A sealed capsule needs a flexible cover that joins a round copper pole to the ceramic ring about it, gas-tight for 20 years. Take as datum the plane in which both joints lie. The pole is 25 mm across and has a 26.4 mm shoulder just below this plane. The ceramic ring, 32 mm inside and 36 mm outside with 0.2 mm chamfers, also offers its end face upwards.

The pole shifts along its axis by about 0.02 mm when the capsule is first clamped, and by a few thousandths at each heating, 30 times a day between -40 and 125 °C. The clamp force must not pass into the ceramic. A disc lies 1.5 mm below the datum, and a heat sink 2.2 mm above it. The yearly need is 20,000.

Both joints are brazed, and that is the hardest moment for this part. Cooling from about 780 °C, copper shrinks some 10 × 10⁻⁶ per kelvin more than alumina. At 16 mm radius this makes 0.12 mm. A flat ring would have to stretch by that much, so a round bead lies between the joints and can open instead.

The bead is centred at 14.3 mm radius, in the 2.8 mm free between shoulder and ceramic. It is 0.6 mm deep and leaves 0.9 mm to the disc below. It also adds length that bends when the pole moves.

Soft oxygen-free copper strip of 0.4 mm yields easily and suits a brazing furnace. The part is blanked, formed and pierced, with an inside radius of one thickness at each bend. The 25.1 mm hole leaves a 0.05 mm braze gap round the pole, and the 36 mm outside ends level with the ceramic.

CAD program (build123d, mm):

```python
"""Diaphragm."""

from math import radians, tan
from build123d import *

POLE_D = 25
BRAZE_GAP = 0.05
DIAPHRAGM_D = 36
DIAPHRAGM_T = 0.4
BEAD_R, BEAD_FLOOR, BEAD_DEPTH, BEAD_SLOPE = 14.3, 0.7, 0.6, 55


def formed_section(middle, thickness):
    """Section of a formed strip about its middle line, with bends of one thickness inside."""
    with BuildSketch() as section:
        with BuildLine():
            FilletPolyline(middle, radius=1.5 * thickness)
        trace(line_width=thickness)
    return section.sketch


def diaphragm_section(inner=POLE_D / 2 + BRAZE_GAP, outer=DIAPHRAGM_D / 2):
    level, floor = DIAPHRAGM_T / 2, DIAPHRAGM_T / 2 - BEAD_DEPTH
    near, far = BEAD_FLOOR / 2, BEAD_FLOOR / 2 + BEAD_DEPTH / tan(radians(BEAD_SLOPE))
    return formed_section([(inner, level), (BEAD_R - far, level), (BEAD_R - near, floor), (BEAD_R + near, floor),
                           (BEAD_R + far, level), (outer, level)], DIAPHRAGM_T)


with BuildPart() as diaphragm:
    with BuildSketch(Plane.XZ):
        add(diaphragm_section())
    revolve(axis=Axis.Z)

result = diaphragm.part
```
